When a kiosk's keyboard drawer is locked, its cam catches on this part, which has to hold a 200 N pull on the drawer with at most 1 mm of free play. It sits inside the 1.5 mm steel nose panel, over the drawer's opening, which is 480.5 mm wide; the slide supports on either side leave the same width. From the opening's top edge and the panel's rear face, the cam turns about an axis 33 mm below, its tip swings up to 10 mm above the edge, and its front face is 11.5 mm back. The cam is 22 mm wide. The nose panel ends 25 mm above the edge, and the drawer's contents pass just below it. 200 a year, indoors.

An angle does this with one fold. Its lower leg runs 11 mm back from the nose panel, level with the opening's edge, and its upright leg rises 16 mm. The cam's face is 11.5 mm back, so the play is 0.5 mm. Outside the bend, which has a 3 mm outer radius, the cam still bears on 7 mm of flat leg.

I run the angle across the whole opening, 480.1 mm long with 0.2 mm at each end. Only the middle is needed for the cam, but at full length it also stiffens the narrow strip of panel above the opening, which would otherwise take the pull alone.

It is 1.5 mm DC01, the same as the panel it is welded to, laser cut, folded and coated with the head.

CAD program (CadQuery, mm):

```python
"""Strike."""

import cadquery as cq

SHEET = 1.5
FIT, COAT = 0.2, 0.08  # gap of a welded joint; powder film
SHUT_GAP = 1
FRONT_T = 3
TRAY_W = 454
SLIDE_T = 13.1 + 2 * COAT  # 45 mm side-mount ball slide: side room 12.7 to 13.5 between coated faces
BAY_W = TRAY_W + 2 * SLIDE_T
STRIKE_W, STRIKE_H, LOCK_PLAY = BAY_W - 2 * FIT, 16, 0.5  # it also stiffens the opening's top edge
CAM_AT = 17

reach = CAM_AT - LOCK_PLAY - FRONT_T - SHUT_GAP - SHEET
radius = 2 * SHEET  # outside the bend; inside radius SHEET

result = (
    cq.Workplane("XZ")
    .moveTo(0, 0)
    .lineTo(reach - radius, 0)
    .tangentArcPoint((reach, radius), relative=False)
    .lineTo(reach, STRIKE_H)
    .lineTo(reach - SHEET, STRIKE_H)
    .lineTo(reach - SHEET, radius)
    .tangentArcPoint((reach - radius, SHEET), relative=False)
    .lineTo(0, SHEET)
    .close()
    .extrude(STRIKE_W / 2, both=True)
)
```
